Parts 200 mm long and up to 50 kg travel at 0.2 m/s on steel rollers 152.4 mm apart. At times only one roller is under a part's middle, and the part would tip. Halfway between the rollers stands a steel finger, 6 mm thick along the line and 14 mm across it, its top 6 mm below the rollers' top. Design the piece that sits on it and catches the part.

Its upper face must lie 1 mm below the rollers, so that parts keep their grip on them. It takes up to 340 N and must not scratch aluminium. It should be replaceable without taking out rollers. The finger may be drilled from above. We need 600 a year.

A sliding face that spares aluminium and runs dry points to acetal. I turn the glide from rod; at 600 a year a mould for such a simple round piece is hard to justify.

The head is 12 mm across and 5 mm high, which brings its face to 1 mm below the rollers. Its rim is chamfered by 1.5 mm, so a part's edge rides up instead of catching. The flat that remains is 9 mm across, or 64 mm². A part that tips onto it slopes 1 mm in the 76 mm from the roller, so it bears on the far half of the flat, first on one side and then on the other. 340 N on 32 mm² gives 11 MPa, about a sixth of acetal's yield strength. A new glide is pressed harder at the flat's edge, until both halves have worn to that slope, 0.06 mm deep at the edge.

The finger is only 6 mm thick, so the stem is 3 mm and leaves 1.5 mm of steel on each side. It is 8 mm long and turned 0.08 mm oversize for a press fit in a reamed hole. A tapered tip starts it. A worn glide is pulled out from above and a new one pressed in.

The model, in build123d:

```python
"""Glide."""

from functools import cache
from build123d import *

GLIDE_D = 12
GLIDE_HIGH = 5
GLIDE_STEM = (3, 8)


def outline(points):
    """A sketch through corners (u, v) or (u, v, radius)."""
    face = Face(Wire.make_polygon([p[:2] for p in points]))
    for u, v, radius in (p for p in points if len(p) > 2 and p[2]):
        face = face.fillet_2d(radius, [face.vertices().sort_by_distance((u, v, 0))[0]])
    return face


def turned(profile, mode=Mode.ADD):
    """Revolves corners (r, z) about the z axis."""
    revolve(Plane.XZ * outline(profile), Axis.Z, mode=mode)


@cache
def make_glide():
    """Origin under its head. It lies just below the rollers, so that a part always keeps its grip on one of them."""
    (d, long), r = GLIDE_STEM, GLIDE_D / 2
    with BuildPart() as glide:
        turned([(0, -long), (d / 2 - 0.3, -long), (d / 2 + 0.04, 1 - long), (d / 2 + 0.04, 0), (r, 0), (r, GLIDE_HIGH - 1.5), (r - 1.5, GLIDE_HIGH), (0, GLIDE_HIGH)])
    return glide.part


result = make_glide()
```
